Fixed foot of a robot arm, 400 a year. Heights are from its underside, positions from the vertical turning axis J1.
- Floor: four M16 on a 320 mm square, 12 mm pins at ±(112, 174). The pin at (-112, -174) is a diamond pin with a collar 16 across and 2 high.
- J1's reducer output sits at height 188: spigot 158, nine M10 threads on a 132 circle and three on 88, screwed from below. A 10 mm dowel, 68 behind the axis, clocks it. The reducer's case, 186 across, turns above and reaches down to height 196.
- A cable chain, 64 wide and 38 high, rolls round the axis at radius 146. Its lower run lies at height 22, its upper run's underside at 182.
- A rubber lip on the turning deck runs at height 234 on a 374 circle.
- A stop pin, 30 across and 50 deep, stands 229 behind the axis with its socket's mouth at 198. It takes 11 kN, more in an overrun.
- A connector plate, 230 x 154, closes the rear.
- Two sheet covers, 2 mm thick and bedded in silicone, close the drum's sides from height 23 to 232. The left one is bent to a radius of 189 inside, the right one to 191, as it laps over the left at the front. Nine M5 hold them, at heights 55, 125 and 195, in rows at the front and 136.5 degrees to each side of it.
- Loads: 3 kN m tilting, 2.5 kN m twist. Glass dust, IP54.

Pedestal, chain trough, seal track and cable box are all set out from one axis, so I cast them as one piece. Ductile iron suits the stop pin, whose boss must survive when the pin bends. The boss is 72 mm across and leaves 21 mm of iron round the socket.

The foot is 400 mm square and 22 thick. A pedestal with an 11 mm wall rises from it to a deck that is 24 mm thick under the screw heads, so M10 x 40 screws reach 16 mm into the reducer. The trough's upper part is milled between 224 and 360 mm, which leaves the upper run 2 mm on each side. A cast shelf at height 180 carries part of its upper run.

The drum's wall has two windows for laying cables, but its top ring is unbroken and milled, so the lip never crosses an edge. The box behind has a leaning rear face for the connector plate.

The model, in build123d:

```python
"""Base."""

from collections import namedtuple
from functools import cache
from math import asin, atan2, cos, pi, radians, sin, tan
from build123d import *

DRAFT, STOCK, BLEND, LEAD = 1.5, 3, 3, 0.8  # draft of castings, their machining stock, their inside radii, lead-in of seats
PITCH = {3: 0.5, 4: 0.7, 5: 0.8, 6: 1, 8: 1.25, 10: 1.5, 16: 2}
CLEAR = {3: 3.4, 4: 4.5, 5: 5.5, 6: 6.6, 8: 9, 10: 11, 16: 18}
POINT, JIG_POINT = 140, 118  # carbide drills, and the twist drills of the jigs
PLUG_M, PLUG_PITCH, PLUG_LENGTH = 10, 1, 8  # grease plugs, DIN 906
TOOLING_D, TOOLING_PCD = 8.5, 36  # holes by which the iron castings are screwed to the mill's plate; tapped and plugged afterwards
GALLERY_D, GALLERY_DEPTH = 56, 7  # grease gallery under each cycloidal reducer's carrier
ZERO_D, ZERO_DEPTH = 4, 6  # a pair of holes across each joint takes a two-pin gauge when the axis stands at zero
Cycloid = namedtuple("Cycloid", "flange flange_t body back front out carrier pcd count screw out_pcd in_pcd out_screw motor room hub seal pinion thread dowel dowel_l")
LARGE_REDUCER = Cycloid(221, 20, 186, 24, 40, 48, 158, 204, 16, 10, 132, 88, 10, 102, 170, 40, 62, 20, 18, 10, 24)  # J1, J2
CLUSTER = 21  # degrees between the carrier's screws, in three clusters
FOOT_W, FOOT_T, FOOT_BOLTS, FOOT_SPOT, FOOT_DOWEL, DOWEL_AT = 400, 22, 320, 2, 12, (112, 174)
FOOT_JACKS = 364  # jacking threads in the corners lift the foot off its pins
PIN_COLLAR_SEAT = (5, 2.2)
DRUM_R = 193
DRUM_TOP = 232
DRUM_T = 2
DRUM_END = 140
DRUM_EAR = 132
DRUM_SCREW_AT, DRUM_SCREW_Z = 136.5, (55, 125, 195)
PEDESTAL_R, PEDESTAL_WALL, PEDESTAL_BORE, PEDESTAL_DECK, PEDESTAL_RIM, REAR_WALL_R = 110, 11, 80, 25, 202, 181
BOX_HALF, BOX_TOP, BOX_BACK, BOX_LEAN, BOX_WALL = 120, 180, 305, 10, 14
PANEL_SCREWS = (218, 118)
NAME_AT = (-220, 125)
NAME_SCREWS = (62, 42)
BOX_PAD_AT, BOX_PAD_H, BOX_THREAD_AT, SPARE_PITCH = (-235, -85), 6, (8, -70), 24  # spare threads on the box's top, and under its nameplate
BOND_AT, BOND_BOSS, DRAIN_AT = (140, 280), 3, 300  # radius and angle of the base's earth point, its boss; angle of J1's drain
CHAIN_R = 146
CHAIN_SIZE = (64, 38)
CHAIN_BEND = 80
CHAIN_FIXED = 142
CHAIN_MOVING = 153
CHAIN_END_SCREWS = (36, -12)
HANGER_SCREWS = (22, 9)
TROUGH_PLAY, CURB_H, DRUM_RING_Z, DRUM_POST, SHELF_AT, SHELF_T, SHELF_RAMP = 2, 30, 190, 8, (153, 270), 12, 20
V_RING_BODY = 6
V_RING_FITTED = 8
J1_STOP_R = 229
J1_STOP_TOP = 198
PIN_D = 30
PIN_SOCKET = 50
PIN_BOSS = 72
PIN_SCREW_Z = 187
DECK_Z = 236
RIB_AT = (66, 106, 146)
J1_ZERO_AT = RIB_AT[-1]


def polar(r, angle):
    return r * cos(radians(angle)), r * sin(radians(angle))


def ring(pcd, count, start=0):
    return [polar(pcd / 2, start + 360 * k / count) for k in range(count)]


def grid(dx, dy, x=0, y=0):
    return [(x + i * dx / 2, y + j * dy / 2) for i, j in ((1, 1), (-1, 1), (-1, -1), (1, -1))]


def oblong(dx, dy, r, x=0, y=0):
    return [(u, v, r) for u, v in grid(dx - 2 * r, dy - 2 * r, x, y)]


def disc(d, x=0, y=0):
    return [(x, y, d / 2)]


def outline(rounds, grow=0):
    """The wire that a belt would take counter-clockwise over rounds (x, y, radius; negative is hollow)."""
    rounds = [(Vector(x, y), r + grow) for x, y, r in rounds]
    if len(rounds) == 1:
        return Wire.make_circle(rounds[0][1], Plane(rounds[0][0]))
    ways = [atan2((d := b - a).Y, d.X) + asin((ra - rb) / d.length) for (a, ra), (b, rb) in zip(rounds, rounds[1:] + rounds[:1])]
    edges = []
    for k, (centre, r) in enumerate(rounds):
        on = lambda way, centre=centre, r=r: centre + Vector(sin(way), -cos(way)) * r
        turn = (ways[k] - ways[k - 1]) % (2 * pi) - (2 * pi if r < 0 else 0)
        if r:
            edges.append(Edge.make_three_point_arc(on(ways[k - 1]), on(ways[k - 1] + turn / 2), on(ways[k])))
        edges.append(Edge.make_line(on(ways[k]), on(ways[k], *rounds[(k + 1) % len(rounds)])))
    return Wire(edges)


def prism(plane, rounds, height, draft=0, edge=0, grow=0):
    """An outline raised from a plane (or sunk), leaning in by the draft, its far edge rounded."""
    far = plane.offset(height)
    if draft:
        solid = Solid.make_loft([plane * outline(rounds, grow), far * outline(rounds, grow - abs(height) * tan(radians(draft)))], ruled=True)
    else:
        solid = Solid.extrude(plane * Face(outline(rounds, grow)), plane.z_dir * height)
    return solid.fillet(edge, [e for e in solid.edges() if abs(far.to_local_coords(e @ 0.5).Z) < 1e-4]) if edge else solid


def revolved(profile, plane=Plane.XY, arc=360):
    """A profile of (radius, height) turned about the plane's normal."""
    section = Face(Wire.make_polygon([(r, 0, z) for r, z in profile]))
    return plane.location * Solid.revolve(section, arc, Axis.Z)


def sleeve(outer, inner, z0, z1, plane=Plane.XY):
    return revolved([(inner / 2, z0), (outer / 2, z0), (outer / 2, z1), (inner / 2, z1)], plane)


def sector(r0, r1, z0, z1, start, end):
    """A piece of a ring round Z, between two angles."""
    return revolved([(r0, z0), (r1, z0), (r1, z1), (r0, z1)], moved(Plane.XY, turn=start), end - start)


def facing(way, x=0, y=0, z=0):
    """A plane through a point that looks along a link's axis."""
    normal = {"+X": (1, 0, 0), "-X": (-1, 0, 0), "+Y": (0, 1, 0), "-Y": (0, -1, 0), "+Z": (0, 0, 1), "-Z": (0, 0, -1)}[way]
    return Plane((x, y, z), x_dir=(0, 1, 0) if "X" in way else (1, 0, 0), z_dir=normal)


def radial(angle, r, z):
    """A plane that looks away from an upright axis."""
    return Plane((*polar(r, angle), z), x_dir=(0, 0, 1), z_dir=(*polar(1, angle), 0))


def moved(plane, x=0, y=0, z=0, turn=0):
    return Plane(plane.location * Pos(x, y, z) * Rot(0, 0, turn))


def cut_at(plane, spots, tool):
    add([plane.location * Pos(*spot) * tool for spot in spots], mode=Mode.SUBTRACT)


def point(d, depth, angle=POINT):
    return [(d / 2, -depth), (0, -depth - d / 2 / tan(radians(angle / 2)))]


def faced(plane, rounds, stock=2 * STOCK, island=0):
    """All that stands over the plane within the outline, but for a round spigot."""
    tool = prism(plane, rounds, stock)
    add(tool - prism(plane, disc(island), stock) if island else tool, mode=Mode.SUBTRACT)


def bored(plane, d, depth, lead=LEAD):
    """A round seat, H7 where it has a lead-in."""
    cut_at(plane, [(0, 0)], revolved([(0, 0), (d / 2 + lead, 0), *([(d / 2, -lead)] if lead else []), (d / 2, -depth), (0, -depth)]))


def grooved(plane, outer, inner, depth):
    """A round groove, between two diameters."""
    add(sleeve(outer, inner, -depth, 0, plane), mode=Mode.SUBTRACT)


def drilled(plane, spots, d, depth):
    cut_at(plane, spots, revolved([(0, 1), (d / 2, 1), *point(d, depth)]))


def sunk(plane, spots, d, above):
    """Flat seats for screw heads, on the plane."""
    cut_at(plane, spots, revolved([(0, above), (d / 2, above), (d / 2, 0), (0, 0)]))


def reamed(plane, spots, d, depth):
    cut_at(plane, spots, revolved([(0, 1), (d / 2, 1), (d / 2, -depth), (d / 2 - 0.1, -depth), *point(d - 0.2, depth + 1)]))


def pin_hole(plane, spots, d, depth):
    """Drilled in a jig, and reamed to its floor."""
    cut_at(plane, spots, revolved([(0, 1), (d / 2, 1), (d / 2, -depth), *point(d - 0.2, depth, JIG_POINT)]))


def tapped(plane, spots, m, depth, pitch=None, drill=None, angle=POINT):
    pitch = pitch or PITCH[m]
    core = round(m - pitch + 0.01, 1)
    cut_at(plane, spots, revolved([(0, 1), (m / 2, 1), (m / 2, -depth), (core / 2, -depth), *point(core, drill or depth + 2 * pitch, angle)]))


def grease_port(plane, depth, spots=((0, 0),)):
    tapped(plane, spots, PLUG_M, PLUG_LENGTH + 6, PLUG_PITCH, depth, JIG_POINT)


def zero_hole(plane):
    pin_hole(plane, [(0, 0)], ZERO_D, ZERO_DEPTH)


def spare_pad(plane, height):
    """An oval pad for two spare threads, with its top on the plane."""
    return prism(plane.offset(-height - 1), [(x, y, 10) for x, y in ring(SPARE_PITCH, 2)], height + 1, 10)


def carrier_spots(unit):
    spots = [polar(unit.out_pcd / 2, 120 * k + CLUSTER * i) for k in range(3) for i in (-1, 0, 1)]
    return spots + (ring(unit.in_pcd, 3) if unit.in_pcd else [])


def crank_spots(unit):
    return ring(0.58 * unit.carrier, 3, 60)


def carrier_dowel(unit):
    return [(-round(0.43 * unit.carrier), 0)]


def gallery(face, unit):
    """The cast recess that joins the carrier's middle and its three cranks to the grease outlets."""
    lobe = round(0.07 * unit.carrier)
    return [prism(face.offset(STOCK), shape, -GALLERY_DEPTH - STOCK, 10) for shape in (disc(GALLERY_D), *[[(x / 2, y / 2, lobe), (x, y, lobe)] for x, y in crank_spots(unit)])]


PEDESTAL_TOP = DECK_Z - LARGE_REDUCER.out
FOOT_SPOTS, DOWEL_SPOTS = grid(FOOT_BOLTS, FOOT_BOLTS), [DOWEL_AT, (-DOWEL_AT[0], -DOWEL_AT[1])]
PANEL = Plane((-BOX_BACK + (BOX_TOP - FOOT_T) / 2 * tan(radians(BOX_LEAN)), 0, (BOX_TOP + FOOT_T) / 2), x_dir=(0, -1, 0), z_dir=(-cos(radians(BOX_LEAN)), 0, sin(radians(BOX_LEAN))))
PANEL_SPOTS = grid(*PANEL_SCREWS) + [(-PANEL_SCREWS[0] / 2, 0), (PANEL_SCREWS[0] / 2, 0)]
NAME_FACE = Plane((NAME_AT[0], BOX_HALF - (NAME_AT[1] - FOOT_T) * tan(radians(DRAFT)), NAME_AT[1]), x_dir=(-1, 0, 0), z_dir=(0, cos(radians(DRAFT)), sin(radians(DRAFT))))
LEFT_DRUM_R, RIGHT_DRUM_R = DRUM_R - 2 * DRUM_T, DRUM_R - DRUM_T  # inside; the right cover laps over the left
DRUM_ROWS = [(0, LEFT_DRUM_R), (DRUM_SCREW_AT, LEFT_DRUM_R), (-DRUM_SCREW_AT, RIGHT_DRUM_R)]
DRUM_SPOTS, TOOLING_SPOTS = [(z, 0) for z in DRUM_SCREW_Z], ring(TOOLING_PCD, 4, 45)
PEDESTAL_UNDER, J1_PIN = facing("-Z", z=PEDESTAL_TOP - PEDESTAL_DECK - 1), facing("+Z", -J1_STOP_R, 0, J1_STOP_TOP)
J1_DRAIN, PIN_SCREW = radial(DRAIN_AT, PEDESTAL_R + 1.5, PEDESTAL_TOP - GALLERY_DEPTH - 2), facing("-X", -J1_STOP_R - PIN_BOSS / 2, 0, PIN_SCREW_Z)
BASE_BOND, BOX_PAD = moved(facing("+Z", *polar(*BOND_AT), FOOT_T + BOND_BOSS), turn=185), facing("+Z", *BOX_PAD_AT, BOX_TOP + BOX_PAD_H)
CHAIN_LOW = FOOT_T + CHAIN_SIZE[1] / 2
CHAIN_HIGH = CHAIN_LOW + 2 * CHAIN_BEND
CHAIN_FOOT, CHAIN_HEAD = (moved(moved(Plane.XY, turn=angle), CHAIN_R, z=z) for angle, z in ((CHAIN_FIXED, FOOT_T), (CHAIN_MOVING, CHAIN_HIGH + CHAIN_SIZE[1] / 2)))
CHAIN_SCREWS, HANGER_SPOTS = ([(side * apart / 2, along) for side in (1, -1)] for apart, along in (CHAIN_END_SCREWS, HANGER_SCREWS))
TROUGH = [2 * CHAIN_R + side * (CHAIN_SIZE[0] + 2 * TROUGH_PLAY) for side in (1, -1)]
SEAL_TRACK, SHELF_TOP = facing("+Z", z=DECK_Z + V_RING_BODY - V_RING_FITTED), CHAIN_HIGH - CHAIN_SIZE[1] / 2 - TROUGH_PLAY


def drum_frame():
    """The drum's cast curb, ring, rear wall and front post; the edges of its two windows lead the chain in"""
    top, ends = SEAL_TRACK.origin.Z + STOCK, [DRUM_END + 0.5, 360 - DRUM_END - 0.5, 360 - DRUM_POST, 360 + DRUM_END + 0.5]
    with BuildPart() as frame:
        for start, end, outer in zip(ends, ends[1:], (DRUM_R, RIGHT_DRUM_R, LEFT_DRUM_R)):
            add(sector(REAR_WALL_R, outer, FOOT_T, top, start, end))
        add(sleeve(2 * REAR_WALL_R + 2, TROUGH[0] - 2 * STOCK, DRUM_RING_Z, top))
        for start, end in ((DRUM_POST, DRUM_EAR), (SHELF_AT[1] + 5, 360 - DRUM_POST)):
            plan = [(REAR_WALL_R - 3, start - 4), (REAR_WALL_R + 3, start), (3 * DRUM_R, start), (3 * DRUM_R, end), (REAR_WALL_R + 3, end), (REAR_WALL_R - 3, end + 4)]
            add(prism(Plane.XY.offset(FOOT_T + CURB_H), [(*polar(*at), 0) for at in plan], DRUM_RING_Z - FOOT_T - CURB_H), mode=Mode.SUBTRACT)
    return frame.part


def chain_shelf():
    """Its first edge is a ramp"""
    ramp = Plane((0, 0, SHELF_TOP - SHELF_T / 2), z_dir=(*polar(sin(radians(SHELF_RAMP)), SHELF_AT[0] - 90), cos(radians(SHELF_RAMP))))
    return sector(PEDESTAL_R - 1, REAR_WALL_R + 1, SHELF_TOP - SHELF_T, SHELF_TOP + STOCK, *SHELF_AT).split(ramp, Keep.BOTTOM)


@cache
def base_casting():
    parting, rise, floor, deck = Plane.XY.offset(FOOT_T), BOX_TOP - FOOT_T, PEDESTAL_TOP + 4 + STOCK, PEDESTAL_UNDER.origin.Z
    rim, bore = TROUGH[1] / 2 + STOCK, PEDESTAL_R - PEDESTAL_WALL
    back, front = BOX_BACK + STOCK, 128
    boss = [(-J1_STOP_R, 0, PIN_BOSS / 2), (-REAR_WALL_R - 4, -PIN_BOSS / 2 + 2, 2), (-REAR_WALL_R - 4, PIN_BOSS / 2 - 2, 2)]
    with BuildPart() as box:
        for z, x, half in ((FOOT_T, back, BOX_HALF), (BOX_TOP, back - rise * tan(radians(BOX_LEAN)), BOX_HALF - rise * tan(radians(DRAFT)))):
            with BuildSketch(Plane.XY.offset(z)), Locations((-(x + front) / 2, 0)):
                Rectangle(x - front, 2 * half)
        loft(ruled=True)
        fillet(box.edges().filter_by(Axis.X).group_by(Axis.Z)[-1], 8)
        add(prism(parting, disc(2 * REAR_WALL_R + 12), rise), mode=Mode.SUBTRACT)
    with BuildPart() as base:
        add(prism(parting, oblong(FOOT_W, FOOT_W, 18), -FOOT_T - STOCK, DRAFT))
        add(revolved([(0, FOOT_T), (PEDESTAL_R, FOOT_T), (PEDESTAL_R, SHELF_TOP + 1), (rim, SHELF_TOP + 6), (rim, PEDESTAL_RIM), (0, PEDESTAL_RIM)]))
        add([box.part, drum_frame()])
        fillet(base.edges().filter_by(GeomType.CIRCLE).filter_by(lambda e: abs(e.arc_center.Z - FOOT_T) < 0.01 and round(e.radius) in (PEDESTAL_R, REAR_WALL_R)), BLEND)
        add([chain_shelf(), spare_pad(BOX_PAD, BOX_PAD_H), prism(BASE_BOND.offset(-BOND_BOSS), disc(20), BOND_BOSS + STOCK, 5)])
        add(prism(facing("+Z", z=BOX_TOP - 1), boss, J1_STOP_TOP + STOCK - BOX_TOP + 1, DRAFT))
        fillet(base.edges(Select.NEW), BLEND)
        add(revolved([(0, -STOCK), (bore, -STOCK), (bore - 4, deck - 15), (PEDESTAL_BORE, deck), (0, deck)]), mode=Mode.SUBTRACT)
        add(prism(facing("+Z", z=PEDESTAL_RIM), disc(LARGE_REDUCER.body), floor - PEDESTAL_RIM, 10), mode=Mode.SUBTRACT)
        add(prism(facing("+Z", z=floor), disc(LARGE_REDUCER.carrier - 8), -4, 10), mode=Mode.SUBTRACT)
        add(gallery(facing("+Z", z=PEDESTAL_TOP), LARGE_REDUCER), mode=Mode.SUBTRACT)
        add(prism(facing("-X", -front, 0, PANEL.origin.Z), oblong(2 * (BOX_HALF - BOX_WALL - 3), rise - 2 * BOX_WALL, 12), back), mode=Mode.SUBTRACT)
        add(prism(facing("+Z", z=BOX_TOP - 1), boss, J1_STOP_TOP - PIN_SOCKET - 10 - BOX_TOP + 1, DRAFT))
    return base.part


@cache
def make_base():
    under, top = facing("-Z"), facing("+Z", z=PEDESTAL_TOP + 4)
    with BuildPart() as base:
        add(base_casting())
        drilled(facing("+Z", z=PEDESTAL_TOP - GALLERY_DEPTH), TOOLING_SPOTS, TOOLING_D, PEDESTAL_DECK)
        faced(under, oblong(FOOT_W + 20, FOOT_W + 20, 10))
        sunk(facing("-Z", z=PEDESTAL_TOP - PEDESTAL_DECK + 1), carrier_spots(LARGE_REDUCER), 18, 4)
        sunk(moved(under, DOWEL_SPOTS[1][0], -DOWEL_SPOTS[1][1], -PIN_COLLAR_SEAT[1]), [(0, 0)], FOOT_DOWEL + PIN_COLLAR_SEAT[0], PIN_COLLAR_SEAT[1])
        faced(SEAL_TRACK, disc(2 * DRUM_R + 12))
        grooved(SEAL_TRACK, *TROUGH, SEAL_TRACK.origin.Z - SHELF_TOP)
        bored(facing("+Z", z=PEDESTAL_RIM), LARGE_REDUCER.body + 6, PEDESTAL_RIM - top.origin.Z, 0)
        bored(top, LARGE_REDUCER.carrier, 4)
        drilled(top.offset(-4), carrier_spots(LARGE_REDUCER), CLEAR[10], PEDESTAL_DECK + 2)
        sunk(facing("+Z", z=FOOT_T - FOOT_SPOT), FOOT_SPOTS, 32, 4)
        drilled(facing("+Z", z=FOOT_T), FOOT_SPOTS, CLEAR[16], FOOT_T + 1)
        reamed(facing("+Z", z=FOOT_T), DOWEL_SPOTS, FOOT_DOWEL, FOOT_T + 1)
        reamed(top.offset(-4), carrier_dowel(LARGE_REDUCER), LARGE_REDUCER.dowel, LARGE_REDUCER.dowel_l / 2)
        grease_port(PEDESTAL_UNDER, PEDESTAL_DECK - GALLERY_DEPTH + 2, TOOLING_SPOTS)
        grease_port(J1_DRAIN, PEDESTAL_R - 47)
        tapped(facing("+Z", z=FOOT_T), grid(FOOT_JACKS, FOOT_JACKS), 10, FOOT_T + 4)
        zero_hole(radial(J1_ZERO_AT, DRUM_R, DRUM_TOP - 8))
        faced(J1_PIN, oblong(PIN_BOSS + 6, PIN_BOSS + 12, 10.5, -7))
        bored(J1_PIN, PIN_D, PIN_SOCKET)
        tapped(PIN_SCREW, [(0, 0)], 6, (PIN_BOSS - PIN_D) / 2 + 2)
        sunk(BASE_BOND, [(0, 0)], 22, STOCK + 1)
        tapped(BASE_BOND, [(0, 0)], 8, 15.5)
        tapped(CHAIN_FOOT, CHAIN_SCREWS, 6, 12)
        faced(PANEL, oblong(2 * BOX_HALF + 20, BOX_TOP, 10))
        tapped(PANEL, PANEL_SPOTS, 5, 11)
        tapped(NAME_FACE, grid(*NAME_SCREWS), 3, 7)
        tapped(NAME_FACE, [BOX_THREAD_AT], 8, 8)
        tapped(BOX_PAD, ring(SPARE_PITCH, 2), 6, 10)
        for angle, r in DRUM_ROWS:
            tapped(radial(angle, r, 0), DRUM_SPOTS, 5, 13)
    return base.part


result = make_base()
```
